Each ankle of our walking robot hinges on two pins, pushed in by a pupil's fingers and pulled out again at the end of the lesson.

Measure from the plane midway between the two hinged pieces. Both are ABS and lie as mirror images: near face at 0.1 mm, far face at 7.9 mm. Each has a 4.9 mm hole, counterbored 6.2 mm wide and 0.8 mm deep at both faces. Another layer may begin at 8.1 mm, so nothing may stick out.

The joint swings 23° to and fro, 15 times a minute, and must turn freely. It carries up to 2.6 N across the pin, and 15 N if someone holds the foot. The robot's lean adds 0.7 N along it. The pin gets no grease. Make 80,000 a year.

Free turning without grease and a snap that can be undone both point to acetal, which slides well on ABS and springs back. It is moulded in one piece.

Both ends are 4.7 mm and smooth, so they run with 0.2 mm of play. A 6.0 mm collar, 1.6 mm long, sinks half into each near counterbore and stops the pin from wandering.

Each end is slit 1.8 mm wide and carries two narrow lips, 5.5 mm across. They move in by 0.3 mm each to pass the hole, then open in the far counterbore. Their backs slope at 45°, so a firm pull frees them, at an estimated 8 N that is still to be tested. The lean needs only 0.7 N.

A 2.8 mm bore keeps the walls thin. A flat on the collar keeps the gate's mark clear of the counterbore's wall. With the foot held, the pressure is 15 / (4.7 × 6.2) = 0.5 MPa.

The model, in CadQuery:

```python
"""Pivot pin."""

import math
import cadquery as cq

U = 8.0                             # hole pitch
FINE_DRAFT = 0.6
END_GAP = 0.1                       # each end of a brick stops this short of the grid
PIVOT_D, PIN_BORE = 4.7, 2.8
LIP_D, LIP_W, LIP_L = 5.5, 2.0, 0.5         # a narrow lip on the crown of each prong, and its lead-in
LIP_RAMP = 45
COLLAR_D, COLLAR_L, GATE_FLAT = 6.0, 1.6, 2.6
SLIT_W = 1.8
SLIT_ROOT = 1.1


def tan(angle):
    return math.tan(math.radians(angle))


def turned(profile):
    """A round piece along X, from the points (x, diameter) of its half section."""
    points = [(profile[0][0], 0), *[(x, d / 2) for x, d in profile], (profile[-1][0], 0)]
    return cq.Workplane("XY").polyline(points).close().revolve(360, (0, 0, 0), (1, 0, 0))


def prong():
    """The end of a pin along +X, through one beam: slit down to its root, with a snap lip."""
    tip = U - END_GAP
    crest, ramp = tip - LIP_L, (LIP_D - PIVOT_D) / 2 / tan(LIP_RAMP)
    outline = (
        cq.Workplane("YZ").circle(PIVOT_D / 2).extrude(U)
        .union(cq.Workplane("YZ").rect(U, LIP_W).extrude(U))
    )
    slit = cq.Workplane("XY").box(2 * (tip - SLIT_ROOT), SLIT_W, U).translate((tip, 0, 0))
    return (
        turned([(COLLAR_L / 2, PIVOT_D), (crest - ramp, PIVOT_D), (crest, LIP_D), (tip, PIVOT_D - END_GAP)])
        .intersect(outline)
        .cut(slit)
    )


def gate_flat():
    """What a pin's collar loses on +Y, so that the gate's vestige clears the counterbore."""
    return cq.Workplane("XY").box(2 * COLLAR_L, U, U).translate((0, GATE_FLAT + U / 2, 0))


front = prong()
back = front.rotate((0, 0, 0), (0, 0, 1), 180)

# the bore widens from the waist to both ends
bore_end = PIN_BORE + 2 * (2 * U) * tan(FINE_DRAFT)
bore = turned([(-2 * U, bore_end), (0, PIN_BORE), (2 * U, bore_end)])

result = (
    cq.Workplane("YZ")
    .workplane(offset=-COLLAR_L / 2)
    .circle(COLLAR_D / 2)
    .extrude(COLLAR_L)
    .cut(gate_flat())
    .union(front)
    .union(back)
    .cut(bore)
)
```
